Where the height-adjustable cutter of a robotic mower enters the sealed housing, a rubber bellows closes the gap, and this part holds the bellows' upper lip against the housing's flat ceiling. The lip is 1.2 mm thick, ends at 54.6 mm radius and has a bead 0.35 mm high at 53 mm, facing the ceiling. The moving pleats reach out to 49.9 mm. The ceiling has eight pilot holes for 2.9 mm screws on a 58.5 mm radius, the first at 22.5 degrees, and a wall surrounds it at 64 mm. Below, 10 mm are free. Hose water and wet clippings reach the joint. The need is 20,000 a year.

A rubber lip seals best when it is squeezed by a set amount, all round. So the ring has two lands. The outer one, from 55 mm radius, bears on the ceiling and takes the screws. The inner one lies 1.2 mm lower, exactly the lip's thickness, so that tightening the screws flattens the bead and nothing more.

The ring spans 51 to 63 mm in radius, which clears the pleats by 1 mm and the wall by about as much. It is 3 mm thick at the screws and 1.8 mm over the lip. The eight screws stand about 45 mm apart.

PP with 30 % glass is stiffer than the plain grade between the screws and doesn't rust, as a steel ring would at its cut edges. With all its steps on one side, the ring moulds in a simple two-part tool that opens along the axis.

CAD program (build123d, mm):

```python
"""Bellows ring, the way up it is fitted: its axis is z, and the housing's ceiling is at z = 120 (DOME_Z)."""

import math
from build123d import *

DOME_Z = 120
BELLOWS_SCREW_R = 58.5
BELLOWS_SCREWS = 8


def polar(r, angle):
    return r * math.cos(math.radians(angle)), r * math.sin(math.radians(angle))


def ring_of(r, count, start=0, x=0):
    return [(x + u, v) for u, v in (polar(r, start + 360 * k / count) for k in range(count))]


def lean(height, draft):
    return abs(height) * math.tan(math.radians(draft))


def outline(corners, inset=0, place=lambda u, v: (u, v, 0)):
    """A wire through corners (u, v, radius), set in by inset."""
    points = [Vector(*c[:2]) for c in corners]
    hand = math.copysign(1, sum(a.cross(b).Z for a, b in zip(points, points[1:] + points[:1])))
    runs = []
    for k, p in enumerate(points):
        a, b = (p - points[k - 1]).normalized(), (points[(k + 1) % len(points)] - p).normalized()
        turn = math.atan2(a.cross(b).Z, a.dot(b))
        p = p + Vector(0, 0, hand).cross(a + b) * (inset / (1 + a.dot(b)))
        r = corners[k][2] and max(corners[k][2] - inset * hand * math.copysign(1, turn), 0.3)
        back = r * math.tan(abs(turn) / 2)
        runs.append([p - a * back, p + (b - a).normalized() * (r / math.cos(turn / 2) - r), p + b * back] if r else [p])
    runs, edges = [[Vector(place(p.X, p.Y)) for p in run] for run in runs], []
    for run, ahead in zip(runs, runs[1:] + runs[:1]):
        if len(run) > 1:
            edges.append(Edge.make_three_point_arc(*run))
        edges.append(Edge.make_line(run[-1], ahead[0]))
    return Wire(edges)


def spun(profile):
    """A profile (r, z) or (r, z, corner radius), turned about z."""
    return Solid.revolve(Face(outline([(*p, 0)[:3] for p in profile], 0, lambda u, v: (u, 0, v))), 360, Axis.Z)


def peg(d, z0, z1, draft=1):
    """A round of diameter d at z0, narrowing toward z1 by the draft."""
    return spun([(0, z0), (d / 2, z0), (d / 2 - lean(z1 - z0, draft), z1), (0, z1)])


def at(spots, shape):
    return [Pos(*spot) * shape for spot in spots]


def bellows_screws(x=0):
    return ring_of(BELLOWS_SCREW_R, BELLOWS_SCREWS, 180 / BELLOWS_SCREWS, x)


LIP_T = 1.2

with BuildPart() as ring:
    add(spun([(51, DOME_Z - 3), (63, DOME_Z - 3), (63.1, DOME_Z), (55, DOME_Z), (54.9, DOME_Z - LIP_T), (51, DOME_Z - LIP_T)]))
    add(at(bellows_screws(), peg(3.3, DOME_Z - 4, DOME_Z + 1, 0)), mode=Mode.SUBTRACT)

result = ring.part
```
